- Lower thigh and knee housing of a posed, clamped leg. On one leg visitors look at it through clear cloth, so an open frame is wanted.
- Datum: the knee axis, running sideways.
- Top joint: a flat ring, 60 mm outside, 153 mm above the axis. One M10 x 35 screw on the centre line pulls the frame up against it. The screw must go in from inside the frame.
- Knee: the shin's head is 35.9 mm thick, with a 21 mm radius and an 11 mm hole. An M10 screw clamps it. A hand-turned M12 screw from above also presses on its rim.
- Knock of 100 N at the knee, from any side.
- Quantity: 4 yearly.

I start from 60 mm square aluminium bar, sawn to 177 mm, round its corners to 12 mm radius and mill the openings from four sides.

A 96 x 34 mm window runs through from front to back. It leaves a 16 mm roof for the M10 screw and gives room to put that screw and the M12 one in. Two 24 mm wide windows from the sides leave four corner posts of about 13 x 18 mm. A knock puts 15 N m on the top joint. From the side it also bends each post along the tall window: 25 N on half of 96 mm is 1.2 N m. Together that is 3 to 4 MPa in the posts, which aluminium bears easily.

The knee slot is 36 mm wide and reaches 27 mm above the axis, 6 mm clear of the shin's head. Between slot and window stands a 14 mm web, threaded M12 for the lock screw. The cheeks are 12 mm thick. One has a 28 mm recess, 4 mm deep, for the clamp screw's head, and the other its thread.

The part in build123d (millimetres):

```python
"""Thigh cage. From the knee; its axis is x."""

from build123d import *

THIGH = 305
PITCH = {2.5: 0.45, 3: 0.5, 4: 0.7, 5: 0.8, 8: 1.25, 10: 1.5, 12: 1.75}
CORE = {2.5: 2.05, 3: 2.5, 4: 3.3, 5: 4.2, 8: 6.8, 10: 8.5, 12: 10.2}
CLEAR = {2.5: 2.9, 3: 3.4, 4: 4.5, 5: 5.5, 8: 9, 10: 11, 12: 13.5}
WINDOW_R = 5.5
HIP_FORK_END = 144
THIGH_BAND_H = 8
CAGE, CAGE_R, CAGE_BELOW_KNEE = 60, 12, 24
CAGE_WINDOW, CAGE_SIDE_WINDOWS = (89, 96, 34), ((115, 34, 24), (66, 40, 24))  # above the knee: middle, length, width
KNEE_W = 36
KNEE_SLOT_TOP = 27
KNEE_RECESS = (28, 4)
BELOW = (Align.CENTER, Align.CENTER, Align.MAX)
FLIP = Rot(180, 0, 0)


def facing(angle, x, y, z):
    """A place on an upright face that looks toward this angle."""
    return Pos(x, y, z) * Rot(0, 0, angle) * Rot(0, 90, 0)


def drill(places, d, depth):
    with Locations(*places):
        Cylinder(d / 2, depth, align=BELOW, mode=Mode.SUBTRACT)


def tap(places, m, depth, through=False):
    drill(places, m, depth)
    if not through:
        drill(places, CORE[m], depth + 3 * PITCH[m])


def window(place, length, width, depth, radius=WINDOW_R):
    with BuildSketch(Plane(place), mode=Mode.PRIVATE) as opening:
        RectangleRounded(length, width, radius)
    extrude(opening.sketch, -depth, mode=Mode.SUBTRACT)


CAGE_TOP = THIGH - HIP_FORK_END - THIGH_BAND_H  # above the knee
CAGE_ROOF, CAGE_FLOOR = CAGE_WINDOW[0] + CAGE_WINDOW[1] / 2, CAGE_WINDOW[0] - CAGE_WINDOW[1] / 2
KNEE_SCREW = facing(0, CAGE / 2, 0, 0)

middle, length, width = CAGE_WINDOW
with BuildPart() as cage:
    with BuildSketch(Plane.XY.offset(-CAGE_BELOW_KNEE)):
        RectangleRounded(CAGE, CAGE, CAGE_R)
    extrude(amount=CAGE_TOP + CAGE_BELOW_KNEE)
    window(facing(90, 0, CAGE / 2, middle), length, width, CAGE)
    window(facing(90, 0, CAGE / 2, -KNEE_SLOT_TOP), 4 * KNEE_SLOT_TOP, KNEE_W, CAGE)
    for middle, length, width in CAGE_SIDE_WINDOWS:
        window(facing(0, CAGE / 2, 0, middle), length, width, CAGE)
    drill([KNEE_SCREW], CLEAR[10], CAGE / 2)
    drill([KNEE_SCREW], *KNEE_RECESS)
    tap([KNEE_SCREW * Pos(0, 0, -CAGE) * FLIP], 10, CAGE / 2, through=True)
    drill([Pos(0, 0, CAGE_TOP)], CLEAR[10], CAGE_TOP - CAGE_ROOF)
    tap([Pos(0, 0, KNEE_SLOT_TOP) * FLIP], 12, CAGE_FLOOR - KNEE_SLOT_TOP, through=True)

result = cage.part
```
